- First reduction of a small disc drive: it turns a 36-tooth acetal wheel once for every 36 turns of the motor.
- Datum: the motor's front face, along its axis.
- Motor: 2.3 mm plain shaft that ends at 9.5 mm; a 10 mm boss stands out 2.5 mm. 18 mN m at 9,400 rpm, both ways.
- Wheel: axis square to the motor's, crossing at 18 mm and 17.5 mm to the side; normal module 0.8, 20°, teeth 5 mm wide, slanted 7.7° right-handed.
- Far end: a 3 x 7 x 3 mm ball bearing whose near face is at 34 mm. It must take the thrust both ways, up to 37 N; the motor may take none.
- Greased, in a closed case. 100,000 a year.

One turn for each wheel tooth means a single start. With module 0.8 and a 6 mm pitch diameter the lead angle is asin(0.8 / 6) = 7.7°, which matches the wheel. At a greased friction of 0.08 that gives about 61 %.

I turn it from brass C360, which cuts cleanly and runs well against acetal. Bore, thread and journal come from one chucking, so they run true at 9,400 rpm.

The hub starts 3 mm from the motor's face, clear of its boss. Its bore is 2.28 mm, 0.02 tight on the shaft, which bottoms at 6.5 mm. The thread is 10.2 mm long and 7.6 mm across. A 3.8 mm neck leads to the bearing.

Thrust one way goes into the bearing through the neck's shoulder. The other way it goes through an E-clip in a 1.9 mm groove. The 3.005 mm journal makes a light press in the inner ring.

CAD program (build123d, mm):

```python
"""Worm. The motor's shaft bottoms in the hub. The free end runs in a ball bearing, held between shoulder and E-clip, which takes the thrust both ways."""

import math
from build123d import *

WORM_M = 0.8
WORM_D = 6
HELIX = math.degrees(math.asin(WORM_M / WORM_D))                            # the worm's lead angle, and the slant of the wheel's teeth
WHEEL_M = WORM_M / math.cos(math.radians(HELIX))
WORM_LEAD = math.pi * WHEEL_M
WORM_TIP = WORM_D + 2 * WORM_M
WORM_ROOT = WORM_D - 2.5 * WORM_M
WORM_GAP = WORM_LEAD / 2 + 0.06 - 2.5 * WORM_M * math.tan(math.radians(20))  # width of the thread's floor
WORM_CENTRE, WORM_THREAD, WORM_NECK, WORM_L = 15, (10.8, 21), 3.8, 35.5     # along the worm, from the face of its hub
WORM_HUB_L, WORM_HUB_D, WORM_BORE, WORM_GRIP, WORM_DRILL = 7.8, 6, 2.28, 6.5, 2.1      # 0.02 tight on the motor's shaft
TIP_W = 3
TIP_JOURNAL = 3.005
E_CLIP_GROOVE = 1.9
E_CLIP_T = 0.5
BAY_Y = (-16, 16)
WORM_SHOULDER = WORM_CENTRE + BAY_Y[1]


def tan(angle):
    return math.tan(math.radians(angle))


def half_section(points, blends=()):
    """A section in r, z; blends: (radius, corners)."""
    with BuildSketch(Plane.XZ) as section:
        Polygon(*points, align=None)
        for radius, corners in blends:
            fillet([v for v in section.vertices() if any(math.dist((v.X, v.Y), p) < 1e-6 for p in corners)], radius)
    return section.sketch


def turned(points, blends=()):
    with BuildPart() as part:
        revolve(half_section(points, blends), Axis.Z)
    return part.part


tip, root, neck, journal, bore = WORM_TIP / 2, WORM_ROOT / 2, WORM_NECK / 2, TIP_JOURNAL / 2, WORM_BORE / 2
(start, end), clip, drilled = WORM_THREAD, WORM_SHOULDER + TIP_W, WORM_GRIP + 0.6
reach = tip + 0.2
spread = WORM_GAP / 2 + (reach - root) * tan(20)
with BuildPart() as groove:
    with BuildLine():
        path = Helix(WORM_LEAD, WORM_LEAD, WORM_D / 2)
    with BuildSketch(Plane.XZ):
        Polygon((root, -WORM_GAP / 2), (reach, -spread), (reach, spread), (root, WORM_GAP / 2), align=None)
    sweep(path=path, is_frenet=True)
with BuildPart() as worm:
    add(turned([(0, WORM_HUB_L), (neck, WORM_HUB_L), (neck, start), (tip, start), (tip, end), (neck, end), (neck, WORM_SHOULDER), (journal, WORM_SHOULDER),
                (journal, clip), (E_CLIP_GROOVE / 2, clip), (E_CLIP_GROOVE / 2, clip + E_CLIP_T + 0.05), (journal, clip + E_CLIP_T + 0.05),
                (journal, WORM_L - 0.3), (journal - 0.3, WORM_L), (0, WORM_L)]).rotate(Axis.Z, 40))
    for k in range(-2, 4):
        with Locations((0, 0, WORM_CENTRE + (k - 0.5) * WORM_LEAD)):
            add(groove.part, mode=Mode.SUBTRACT)
    add(turned([(0, drilled + WORM_DRILL / 2 / tan(59)), (WORM_DRILL / 2, drilled), (WORM_DRILL / 2, WORM_GRIP), (bore, WORM_GRIP), (bore, 0.3), (bore + 0.3, 0),
                (WORM_HUB_D / 2, 0), (WORM_HUB_D / 2, WORM_HUB_L), (0, WORM_HUB_L)]))

result = worm.part
```
